A hopper for dry seasoning has a lift-off guard grid, and I need the support that holds it along each side wall. Heights count from the agitator's axis. The grid's underside is at 146 and its edge comes within 1 mm of the wall, except at a notch near the middle of one side. The notch is 46 long, and there the grid stays 23.5 from the wall; the support must close that gap against fingers. The wall has holes for two M5 screws at height 15, 77 either side of the middle; the hopper is 254 long inside. The agitator sweeps a radius of 88, and the wall's inner face is 108 from its axis. If a full load is tipped on to the grid, each support takes 120 N. It touches food, must come out for cleaning, and is needed 50 times a year.

The grid sits 131 above the only screw holes, so the support is a ledge on two legs, laser-cut from one piece of 2 mm 304 sheet and folded once.

The ledge stands 18 out from the wall, enough for a grid that stops 1 mm short of it. Seen from above, it leaves 23.5 − 18 = 5.5 of the notch open, too narrow for a finger to reach the agitator, so it must not be made narrower. With 120 N near its edge, the fold sees about 120 × 16 / (178 × 2² / 6) = 16 MPa. The two legs carry the same moment down to the screws, where the holes leave 18.5 of each leg's width: 120 × 16 / (2 × 18.5 × 2² / 6) = 78 MPa, so they can lie flat on the wall and need no depth of their own. They leave 106 from the axis to their inner face, 18 clear of the agitator before the nuts.

Between the legs I cut the sheet away up to 22 below the ledge. That leaves less hidden surface where seasoning can pack behind the sheet. Each leg is 24 wide, with a 5.5 hole for its M5 screw. The piece is symmetrical, so the same one serves both walls when turned round.

The model, in CadQuery:

```python
"""Grid carrier. A ledge on two legs; its back lies on the hopper's side at y = 0. Heights (z) count from 184 below the agitator's axis."""

import cadquery as cq

SHEET = 2
CARRIER_SCREWS = [(x, 199) for x in (-77, 77)]
GUARD_H = 330
LEDGE_W = 18
CLEAR = {4: 4.5, 5: 5.5, 6: 6.6, 8: 9, 10: 11}

x, h = CARRIER_SCREWS[1]
r = SHEET  # inside radius of the bend

carrier = (
    cq.Workplane("YZ")
    .moveTo(0, h - 10)
    .lineTo(0, GUARD_H - r - SHEET)
    .tangentArcPoint((-r - SHEET, r + SHEET))
    .lineTo(-LEDGE_W, GUARD_H)
    .lineTo(-LEDGE_W, GUARD_H - SHEET)
    .lineTo(-SHEET - r, GUARD_H - SHEET)
    .tangentArcPoint((r, -r))
    .lineTo(-SHEET, h - 10)
    .close()
    .extrude(x + 12, both=True)
)

gap = cq.Workplane("XY").box(2 * (x - 12), 40, GUARD_H - 22, centered=(True, True, False))
holes = (
    cq.Workplane("XZ")
    .pushPoints(CARRIER_SCREWS)
    .circle(CLEAR[5] / 2)
    .extrude(LEDGE_W, both=True)
)

result = carrier.cut(gap).cut(holes)
```
